On a microscope for schools, a small knob hanging under the stage moves the slide sideways through a pinion above it. Design the axle that joins the two. Heights are from the top face of the bearing post.

- Post: bore 3.05 mm for the first 29.2 mm down, then 3.1 mm to its foot at 58.7 mm.
- Pinion: brass, bore 2.97 mm, 3.6 mm long, seated on the post's top face. A slide passes 3.8 mm above that face.
- Knob: ABS. Its hub starts 59.2 mm down and offers 9.5 mm of depth; it will be bored 0.03 mm under the axle.
- A wave washer between post and hub needs its height of 0.5 mm kept, and pushes the knob down with 15 N.
- Axle and pinion go in together from above; the knob follows from below.
- Torque at the end stop: 200 N mm.
- 5 to 40 °C, wiped with 70% ethanol.
- 20,000 a year.

The axle has to pass a 3.05 mm bore with the pinion already on it, then take a knob at a set height. It is 3 mm bright bar in free-cutting steel, cut to 72 mm, turned at one end and blackened. The bar's own surface is the journal, with 0.05 mm of play.

The lowest 9.2 mm is turned down to 2.5 mm. A knurl there passes the post without scoring it, and the shoulder stops the knob 59.2 mm down, which leaves the washer its 0.5 mm. The seat ends 0.3 mm short of the hub's full depth, so the shoulder lands first.

The pinion's seat stays at 3 mm, because it never enters the bore. Both seats are knurled, though drawn plain. Square ends would shave the knob's and the pinion's bores, which are 0.03 mm smaller, so each end has a chamfer of 0.3 mm. That leaves 8.9 mm of full seat in the knob and 3.3 mm in the pinion.

The thin end is the weakest section: 16 x 200 / (π x 2.5³) = 65 MPa in shear, which is low for this steel.

CAD program (CadQuery, mm):

```python
"""X axle, upright as fitted; the post's top face is at z = 143.2."""

import cadquery as cq

STEP_DOWN = 0.5  # the knob's knurled seat is this much thinner than the journal: it passes the bearing, and its shoulder ends the pressing

PIN_SEAT = 3 - STEP_DOWN
LEAD = 0.3  # chamfer at both ends: it leads the seats into the tighter bores of knob and pinion

axle = (
    cq.Workplane("XY", origin=(0, 0, 74.8))
    .circle(PIN_SEAT / 2)
    .extrude(84 - 74.8)
    .faces(">Z")
    .workplane()
    .circle(3 / 2)
    .extrude(146.8 - 84)
    .faces("<Z or >Z")
    .edges()
    .chamfer(LEAD)
)

result = axle
```
